Four upright shafts guide each sprung drive unit of a floor vehicle, sliding ±10 mm in fixed sleeves. From the underside of the 20 mm plate that carries the unit, with a 22 mm hole for the shaft, the sleeve runs from 26 to 191 mm below at mid-travel, with a 30 mm bush 30 mm long at each end; a spring cup with a 21 mm hole and a 12 mm floor seats 207 mm below and pulls down with up to 2.8 kN. The shaft must also end the unit's downward travel at 10 mm. Its share of the wheel's pull is 1.1 kN sideways, acting at the floor 301 mm below the plate. Dust and grit reach it, and 240 are needed a year.

Sideways pull governs, not the spring. Just under the plate the shaft sees 1.1 kN × 0.285 m = 310 N m; at 29.84 mm diameter that is about 120 MPa. I turn it from 42CrMo4, then induction-harden and grind it, because it slides in grit. Running about 0.2 mm under the bushes' bore lets four shafts slide together despite small position errors.

A 40 mm collar, 16 mm high, bears against the plate. It leaves 10 mm to the sleeve, so it is also the stop for downward travel. Above it a 21.96 mm pilot centres the shaft, and an M20 thread clamps it. To keep the collar from tipping, the nut must hold its whole ring, 40 mm outside and 22 mm inside, against the plate. One edge starts to lift at 330 N m/6.5 mm = 51 kN, where 6.5 mm is (40² + 22²)/(8 × 40), and the spring takes off another 2.8 kN, so the nut must pull at least 54 kN. That puts about 260 MPa in the 16.4 mm neck below the thread, which 42CrMo4 bears.

The corner under the collar is just where the shaft bends most, so it can't be left sharp. A grinding wheel can't reach into it either, and the bush comes right up to it at the stop. I cut a relief groove there, 2.5 mm wide and 0.5 mm deep, with 0.6 mm radii; its lower side slopes out over 1 mm, because a square step of 0.5 mm has no room for the radius. At the groove's 28.84 mm the bending gives about 130 MPa, and some 2.5 times that, 330 MPa, at the radius; quenched and tempered 42CrMo4 bears about 400 MPa in reversed bending.

The lower end steps down to M20 at 207 mm, which makes the shoulder for the spring cup. An 8 mm cross hole in the collar takes a tommy bar while the nuts are tightened.

CAD program (CadQuery, mm):

```python
"""Guide shaft."""

import cadquery as cq

GEAR_Z = 254
GEAR_W = 20
GEAR_BOSS = 3
SLEW_W = 28
SLEW_Z = GEAR_Z + GEAR_W + GEAR_BOSS
SPRUNG_T = 20
REGISTER_DEPTH = 4
SPRUNG_Z = SLEW_Z + SLEW_W - REGISTER_DEPTH
SHAFT_D = 30
SUSPENSION = 10
SHAFT_PILOT_D = 22
QUILL_Z = (110, 275)
SPRING_Z = 94


def turned(profile):
    """Revolves (radius, z) points about z."""
    return cq.Workplane("XZ").polyline(profile).close().revolve(360, (0, 0, 0), (0, 1, 0))


COLLAR_Z, SHAFT_R = QUILL_Z[1] + SUSPENSION - SPRUNG_Z, (SHAFT_D - 0.16) / 2
SHOULDER_Z, SHAFT_TOP, PILOT_R = SPRING_Z - SPRUNG_Z, SPRUNG_T + 28, (SHAFT_PILOT_D - 0.04) / 2
UNDERCUT_W, UNDERCUT_SLOPE, UNDERCUT_R, FLOOR_R = 2.5, 1, 0.6, SHAFT_R - 0.5  # grinding relief under the collar: width, length of its slope, corner radii, radius of its floor
SHAFT_PROFILE = [(0, SHOULDER_Z - 40), (8.5, SHOULDER_Z - 40), (10, SHOULDER_Z - 38.5), (10, SHOULDER_Z - 5), (8.2, SHOULDER_Z - 5), (8.2, SHOULDER_Z), (SHAFT_R - 1, SHOULDER_Z), (SHAFT_R, SHOULDER_Z + 1),
                 (SHAFT_R, COLLAR_Z - UNDERCUT_W), (FLOOR_R, COLLAR_Z - UNDERCUT_W + UNDERCUT_SLOPE), (FLOOR_R, COLLAR_Z), (20, COLLAR_Z), (20, 0), (PILOT_R, 0), (PILOT_R, SPRUNG_T - 5), (8.2, SPRUNG_T - 5), (8.2, SPRUNG_T), (10, SPRUNG_T), (10, SHAFT_TOP - 1.5), (8.5, SHAFT_TOP), (0, SHAFT_TOP)]

shaft = (
    turned(SHAFT_PROFILE)
    .edges("%CIRCLE")
    .filter(lambda e: abs(e.radius() - FLOOR_R) < 0.01)
    .fillet(UNDERCUT_R)  # both ends of the relief's floor
)
shaft = shaft.cut(cq.Workplane("YZ", origin=(0, 0, COLLAR_Z / 2)).circle(8 / 2).extrude(21, both=True))  # for a tommy bar

result = shaft
```
